Each side wall of a belt tray gets a suede-covered liner panel. Folded edges of leather and suede lie behind the panel's border, and this part gives its middle something solid to be glued to.

- Datum: the wall's lower edge and its mid-length.
- The folded edges are 1 mm thick together at the top: 0.5 mm of leather and 0.5 mm of suede.
- They leave a clear field 147.2 mm wide, centred, from 15 mm up to a sloping line. That line is at 82.5 mm at the rear end of the field and 35.5 mm at the front end.
- The folds are made by hand and may run slightly long.
- The left and right walls mirror each other, and each needs one: 4,000 a year.

Two skins of 0.5 mm lie behind the panel's top edge, so 1 mm card brings the middle of the wall up to the same level. The panel then doesn't dish when it is pressed on.

The outline follows the field with a small gap. The card is 143.2 mm wide and starts 17 mm up, which is 2 mm clear at both ends and at the bottom. Its top slopes with the field from 80.4 to 34.6 mm and stays about 1.5 mm below the leather. A fold that runs a little long still finds room.

Plain card has no right or wrong face. Turned over, the same piece fits the opposite wall, so one steel-rule die serves both sides.

The part in FreeCAD (millimetres):

```python
"""Side filler."""

from math import atan, tan

import FreeCAD as App
import Part
from FreeCAD import Vector

DEPTH = 180
BACK_HEIGHT = 100
FRONT_HEIGHT = 46
KNEE = 5  # level at each end of a side's rim
WALL = 4  # MDF inside the walls
BOARD = 3  # MDF inside base, rails, dividers and ramp
CARD = 1  # card inside and behind the liners
THIN_CARD = 0.5  # card on and under the base
SKIN = 0.5  # leather and suede
FOLD = 0.5  # inside radius of every fold; the boards' edges are sanded to it but drawn sharp
PAD_PLAY = 0.8  # liners and floor pad are this much shorter than their room
RIM_TURN = 12  # leather turned inside the walls
LINING_TURN = 10  # suede turned behind a card
TURN_GAP = 2  # between a turn-in and the filler or seat beside it
BOX_Z = 2 * SKIN
BOX_DEPTH = DEPTH - 2 * SKIN
BOX_BACK, BOX_FRONT = BACK_HEIGHT - SKIN - BOX_Z, FRONT_HEIGHT - SKIN - BOX_Z
RIM_RUN = BOX_DEPTH - 2 * KNEE  # the sloping part of a side
RIM_SLOPE = atan((BOX_BACK - BOX_FRONT) / RIM_RUN)
ROUND = FOLD + SKIN  # outside radius of a fold
OPEN_DEPTH = BOX_DEPTH - 2 * (WALL + SKIN)
FLOOR_Z = BOX_Z + BOARD + THIN_CARD + SKIN
PAD_DEPTH = OPEN_DEPTH - PAD_PLAY - 2 * ROUND
PAD_FOOT = FLOOR_Z - BOX_Z + ROUND


def side(width, bottom, drop):
    """A side, whose top runs drop below the box's rim: sloping, and level beside the back and front walls."""
    end, knee = width / 2, min(width, RIM_RUN) / 2
    middle, rise = (BOX_BACK + BOX_FRONT) / 2 - drop, knee * tan(RIM_SLOPE)
    high, low = middle + rise, middle - rise
    return list(dict.fromkeys([(-end, bottom), (-end, high), (-knee, high), (knee, low), (end, low), (end, bottom)]))


FILLER_INSET, FILLER_DROP = LINING_TURN + TURN_GAP, RIM_TURN + TURN_GAP

outline = side(PAD_DEPTH - 2 * FILLER_INSET, PAD_FOOT + FILLER_INSET, FILLER_DROP)
thickness = CARD

points = [Vector(x, y, 0) for x, y in outline]
result = Part.Face(Part.makePolygon(points + points[:1])).extrude(Vector(0, 0, thickness))
Part.show(result)
```
